At the far end of a linear actuator, an 8M toothed belt, 30 mm wide, must turn back toward a 24-tooth drive pulley with both strands parallel. The part runs freely on two 6202 bearings (15 x 35 x 11 mm), whose inner rings are held 15 mm apart on a fixed axle, centred between fork arms 42 mm apart; 34 mm around the axle is free, and two pressed flanges, 48.1 mm in the bore, 66 mm outside and 1.5 mm thick, go on the part to guide the belt. Each strand pulls with up to 936 N, and the part reaches 940 rpm and is sped up and stopped by the motor in every move, in a covered, dry place at 5 to 40 °C; yearly need: 400.

Parallel strands need the same pitch circle as the drive pulley, so this one also has 24 teeth, 59.7 mm over their tips. They are 32 mm long, which gives the belt 1 mm of play at each side.

I turn it from 6061 and mill the grooves. Steel would weigh almost three times as much, and the motor would have to speed that up in every move. The bearings load their seats lightly: 936 N / (35 x 11 mm) = 2.4 MPa.

The outer rings turn under a pull that stays in one direction, so a loose ring would creep in its seat. Both seats are therefore bored to 34.98 mm, a light press fit, 11 mm deep. The 15 mm between them is left at 30 mm bore, as a shoulder for both outer rings, the same distance apart as the inner ones.

Each flange sits on a 48 mm step. A lip 1 mm long is rolled 0.5 mm over it, so no screw heads stand in the 2.5 mm between pulley and arm.

The model, in CadQuery:

```python
"""Idler pulley."""

import math
import cadquery as cq

TIGHT = 0.01
LEAD_IN = 0.5
HTD8 = dict(pitch=8, line=0.686, groove=3.4, groove_r=2.7, tip_r=0.4)
MAIN_TEETH, MAIN_BELT_WIDTH = 24, 30
BELT_PLAY, FLANGE_THICK, STAKE_LENGTH, STAKE_LAP = 1, 1.5, 1, 0.5
MAIN_FLANGE_SEAT = 48
MAIN_HALF = MAIN_BELT_WIDTH / 2 + BELT_PLAY + FLANGE_THICK + STAKE_LENGTH
IDLER_BEARING = dict(outside=35, width=11)
IDLER_SEAT = IDLER_BEARING["outside"] - 2 * TIGHT  # N7 seat for the turning outer ring of a 6202
IDLER_SHOULDER_D = 30


def pulley_radius(form, teeth):
    return teeth * form["pitch"] / math.tau - form["line"]


def toothed_rim(form, teeth, half):
    """A tooth stands on +x."""
    radius = pulley_radius(form, teeth)
    return (
        cq.Workplane("XY")
        .transformed(rotate=(0, 0, 180 / teeth))
        .circle(radius)
        .extrude(half, both=True)
        .polarArray(radius, 0, 360, teeth)
        .slot2D(2 * form["groove"], 2 * form["groove_r"])
        .cutThruAll()
        .edges("|Z")
        .filter(lambda e: math.hypot(e.Center().x, e.Center().y) > radius - 0.01)
        .fillet(form["tip_r"])
    )


def main_pulley(bore_d):
    """Teeth between two seats, whose rims are staked over the flanges."""
    cheek = MAIN_HALF - STAKE_LENGTH - FLANGE_THICK
    seat_r = MAIN_FLANGE_SEAT / 2
    rim_r = seat_r + STAKE_LAP
    rim_z = MAIN_HALF - STAKE_LENGTH
    hub = (
        cq.Workplane("XZ")
        .polyline([
            (0, -MAIN_HALF),
            (rim_r, -MAIN_HALF),
            (rim_r, -rim_z),
            (seat_r, -rim_z),
            (seat_r, rim_z),
            (rim_r, rim_z),
            (rim_r, MAIN_HALF),
            (0, MAIN_HALF),
        ])
        .close()
        .revolve(360, (0, 0, 0), (0, 1, 0))
    )
    return toothed_rim(HTD8, MAIN_TEETH, cheek).union(hub).faces(">Z").workplane().hole(bore_d)


wheel = main_pulley(IDLER_SHOULDER_D)
idler = (
    wheel
    .faces(">Z").workplane().hole(IDLER_SEAT, IDLER_BEARING["width"])
    .faces("<Z").workplane().hole(IDLER_SEAT, IDLER_BEARING["width"])
)

# The chamfer at the mouth of a seat.
idler = idler.faces("<Z or >Z").edges(cq.selectors.RadiusNthSelector(0)).chamfer(LEAD_IN)

result = idler
```
